Rear cover and cooler for a motor drive, 6,000 a year. Datum: shaft axis and the cover's front rim, rearward positive, seen from the rear, y up.

- Frame in front: outline 70 wide, y −43 to 103.5, plus 89 × 66 about the axis. Foam needs a 0.8 gap. M3 × 12 at (±38.2, ±26.5), M3 × 25 at (±18.9, 97), all from the rear; two 3 mm dowels at (±39.5, 0) guide the cover on. The frame is aluminium and sits metal to metal on the motor, whose windings lose 22 W at full current. The screwed joint must also earth the cover.
- Circuit board: 59 wide, y −37 to 90, back face at 12.2, pin tails 1.6 long behind it, at up to 400 V; an insulating film 0.5 thick lies on the cover's floor behind them; M3 screws at x ±23.6 and y −32.5, 11 and 84.
- Heat, through pads 0.8 thick when squeezed: switches over 53 × 29 about (0, 61), braking resistors over 13 × 22 about (20, −8). Together 11 W.

Keep it below 75 °C in still air of 40 °C, shaft horizontal. It may reach 80 back.

Still air and a horizontal shaft call for upright fins. A die casting in A380 gives fins, tub and bosses in one piece; only the open side is milled, drilled and tapped.

Eight fins, 39.5 deep and 146.5 high, and the sides offer about 0.098 m². At 4.5 W/m²K and 35 K that sheds 15 W against 11, to be tested. Only 4 W are left for the motor's heat, which comes in through the metal lands; if more than that of its 22 W crosses, the cover passes 75 °C. So the test must run with the motor at full current; the fins can still grow by 21, to about 0.148 m², which sheds 23 W at most and so covers 12 W from the motor, not all 22.

The floor lies at 16, which leaves 2.2 behind the pin tails: 1.7 of air and the 0.5 film. Two pedestals rise to 13 under the hot parts, so the pads stay thin there.

The fins' 9.45 pitch is matched to the screws. The board's screws stand in line with fins, where the drill has metal behind the 3.5 mm floor. The two long screws lie between fins, with round scallops for head and key.

Ears 6 thick take the other four screws and the dowels' holes. A land 0.8 high round each screw sets the foam's gap; its milled face stays bare, to earth the cover.

The part in build123d (millimetres):

```python
"""Heat sink."""

import functools
import math
from build123d import *

DOWN = (Align.CENTER, Align.CENTER, Align.MAX)
STOCK = 0.5  # left on cast faces that are machined
DRAFT_IN = 2  # faces that shrink onto the die
CAST_WALL = 3
CAST_FILLET = 1
ROOT_FILLET = 0.8
PITCH = {3: 0.5, 4: 0.7}
CLEAR = {3: 3.4, 4: 4.5}
DOWEL_SLIP = 3.05
GASKET_GAP = 0.8
FLANGE_W = 86
AXIS_Z = FLANGE_W / 2
LENGTH = 174
BLOCK_Y = 70
BLOCK_L = 38.2
PLATE_Y = BLOCK_Y + BLOCK_L + GASKET_GAP
PLATE_T = 5.2
SHOULDER_W = 89
SHOULDER_H = 66
SHOULDER_R = 5
SINK_W, SINK_H, SINK_EDGE_R, SINK_R, SINK_DRAFT = 70, 146.5, 1.5, 2.5, 0.7
SINK_Y = PLATE_Y + PLATE_T + GASKET_GAP
SINK_L, SINK_BASE_L = LENGTH - SINK_Y, 19.5
FINS, FIN_PITCH, FIN_TIP, FIN_DRAFT = 8, 9.45, 2.3, 1.3
SINK_FLOOR, SINK_EAR_T = 16, 6
SINK_SCREW_AT, SINK_DOWEL_X = (38.2, 26.5), 39.5
TOP_SCREW_AT = (2 * FIN_PITCH, 97)  # between two fins
SINK_LUG_D = 8.5
BOARD_BOSS_D = 7
SCALLOP_D = 6.4
LAND_D = 5.6
BOARD_THREAD = 5.5
PEDESTAL_W, PEDESTAL_H, PEDESTAL_AT, PEDESTAL_TOP = 53, 29, 61, 13  # lies behind the eight switches
BRAKE_W, BRAKE_H, BRAKE_AT = 13, 22, (20, -8)  # a second pedestal lies behind the braking resistors
PAD_GAP = 0.8
BOARD_SCREW_X, STANDOFF_ROWS, POWER_SCREW_ROW = 2.5 * FIN_PITCH, (-32.5, 11), 84


def both_sides(x, y):
    return [(-x, y), (x, y)]


def four_corners(x, y):
    return both_sides(x, -y) + both_sides(x, y)


PEDESTALS = [((0, PEDESTAL_AT), PEDESTAL_W, PEDESTAL_H), (BRAKE_AT, BRAKE_W, BRAKE_H)]
SINK_SCREWS, TOP_SCREWS, SINK_DOWELS = four_corners(*SINK_SCREW_AT), both_sides(*TOP_SCREW_AT), both_sides(SINK_DOWEL_X, 0)
STANDOFFS = [at for row in STANDOFF_ROWS for at in both_sides(BOARD_SCREW_X, row)]
POWER_SCREWS = both_sides(BOARD_SCREW_X, POWER_SCREW_ROW)


def sharp_corners(sketch):
    """The vertices at which two edges of a sketch's builder meet at an angle."""
    ends = [(e.position_at(t), e.tangent_at(t)) for e in sketch.edges() for t in (0, 1)]
    ways = lambda v: [way for at, way in ends if (at - Vector(v)).length < 1e-4]
    return [v for v in sketch.vertices() if abs(ways(v)[0].dot(ways(v)[1])) < 0.99]


def drafted(outline, start, end, angle):
    """A prism from z = start to z = end whose sides lean in by the angle."""
    with BuildPart() as prism:
        with BuildSketch(Plane.XY.offset(start)):
            add(outline)
        extrude(amount=end - start)
        draft(prism.faces().filter_by(lambda f: abs(f.normal_at().Z) < 0.5), Plane((0, 0, start), z_dir=(0, 0, end - start)), angle)
    return prism.part


def cored(outline, mouth, floor, angle, radius=CAST_FILLET):
    """The room of a pocket, with draft and a rounded floor."""
    with BuildPart() as room:
        add(drafted(outline, mouth, floor, angle))
        fillet(room.faces().sort_by(Axis.Z)[-1 if floor > mouth else 0].edges(), radius)
    return room.part


def boss(d, tip, foot, angle=DRAFT_IN):
    """A round boss or core pin, d across at its tip and wider toward its foot."""
    return turned([(0, tip), (d / 2, tip), (d / 2 + abs(foot - tip) * math.tan(math.radians(angle)), foot), (0, foot)])


def turned(profile):
    """A body of revolution about z, from points (radius, z)."""
    with BuildPart() as body:
        with BuildSketch(Plane.XZ):
            with BuildLine():
                Polyline(*profile, close=True)
            make_face()
        revolve(axis=Axis.Z)
    return body.part


def drill_depth(m, thread):
    return thread + 3 * PITCH[m]


def tapped(m, face, thread):
    """A blind tapped hole from z = face; the thread's sign gives its way."""
    way, core = math.copysign(1, thread), (m - PITCH[m]) / 2
    end = face + way * drill_depth(m, abs(thread))
    return turned([(0, face), (m / 2, face), (m / 2, face + thread), (core, face + thread), (core, end), (0, end)])


def root_edges(casting, floor):
    """The edges in which hubs, pads and bosses stand on a casting's floor."""
    face = casting.faces().filter_by(lambda f: abs(f.center().Z - floor) < 0.01 and f.inner_wires())[0]
    return [edge for rim in face.inner_wires() for edge in rim.edges()]


def sink_outline(inset=0, ears=False):
    with BuildSketch() as outline:
        with Locations((0, SINK_H / 2 - AXIS_Z)):
            RectangleRounded(SINK_W - 2 * inset, SINK_H - 2 * inset, SINK_R if inset else SINK_EDGE_R)
        if ears:
            RectangleRounded(SHOULDER_W, SHOULDER_H, SHOULDER_R)
            fillet(outline.vertices().filter_by(lambda v: abs(abs(v.X) - SINK_W / 2) + abs(abs(v.Y) - SHOULDER_H / 2) < 0.01), 2)
    return outline.sketch


def sink_room_outline(lug_d):
    """The heat sink's tub inside, with a lug for each upper screw."""
    with BuildSketch() as room:
        add(sink_outline(CAST_WALL))
        with Locations(*[(x, y + 5) for x, y in TOP_SCREWS]):
            SlotCenterToCenter(10, lug_d, rotation=90, mode=Mode.SUBTRACT)
        fillet(sharp_corners(room), 1.6 * CAST_FILLET)
    return room.sketch


def pedestal_outline(at, wide, high, grow=0):
    with BuildSketch() as outline:
        with Locations(at):
            RectangleRounded(wide + 2 * grow, high + 2 * grow, SINK_R + grow)
    return outline.sketch


@functools.cache
def heat_sink_casting():
    gap = FIN_PITCH - FIN_TIP
    root = gap - 2 * (SINK_L - SINK_BASE_L) * math.tan(math.radians(FIN_DRAFT))
    with BuildSketch() as ears:
        add(sink_outline(ears=True))
    with BuildPart() as sink:
        add(drafted(sink_outline(), -STOCK, SINK_L, SINK_DRAFT))
        add(drafted(ears.sketch, -STOCK, SINK_EAR_T, SINK_DRAFT))
        with BuildSketch(Plane.XZ) as gaps:
            with GridLocations(FIN_PITCH, 1, FINS - 1, 1):
                Polygon((-root / 2, SINK_BASE_L), (root / 2, SINK_BASE_L), (gap / 2, SINK_L), (-gap / 2, SINK_L), align=None)
            fillet(gaps.vertices().group_by(Axis.Y)[0], CAST_FILLET)
        extrude(amount=SINK_H, both=True, mode=Mode.SUBTRACT)
        with Locations(*TOP_SCREWS):
            add(boss(SCALLOP_D, SINK_BASE_L, SINK_L, FIN_DRAFT), mode=Mode.SUBTRACT)  # room for head and key
        add(cored(sink_room_outline(SINK_LUG_D), -STOCK, SINK_FLOOR, DRAFT_IN, ROOT_FILLET), mode=Mode.SUBTRACT)
        for pedestal in PEDESTALS:
            add(drafted(pedestal_outline(*pedestal), SINK_FLOOR, PEDESTAL_TOP - STOCK, 5))
        fillet(root_edges(sink, SINK_FLOOR), ROOT_FILLET)
        with Locations(*STANDOFFS, *POWER_SCREWS):
            add(boss(BOARD_BOSS_D, PEDESTAL_TOP - PAD_GAP - STOCK, SINK_FLOOR, 2 * DRAFT_IN))
        with Locations(*SINK_SCREWS, *TOP_SCREWS):
            add(boss(LAND_D + 2 * STOCK, -GASKET_GAP - STOCK, -STOCK, 5))
    return sink.part


seat = PEDESTAL_TOP - PAD_GAP
with BuildPart() as sink:
    add(heat_sink_casting())
    split(bisect_by=Plane.XY)  # rim, lands, pedestals and bosses are milled
    for at, wide, high in PEDESTALS:
        with Locations((*at, PEDESTAL_TOP)):
            Box(wide + 1, high + 1, STOCK, align=DOWN, mode=Mode.SUBTRACT)
    with Locations(*[(x, y, seat) for x, y in STANDOFFS + POWER_SCREWS]):
        Cylinder(BOARD_BOSS_D / 2 + 1, STOCK, align=DOWN, mode=Mode.SUBTRACT)
        add(tapped(3, 0, BOARD_THREAD), mode=Mode.SUBTRACT)
    with Locations(*SINK_SCREWS, *TOP_SCREWS):
        Cylinder(LAND_D / 2, GASKET_GAP, align=DOWN)
        Hole(CLEAR[3] / 2)
    with Locations(*SINK_DOWELS):
        Hole(DOWEL_SLIP / 2)

result = sink.part
```
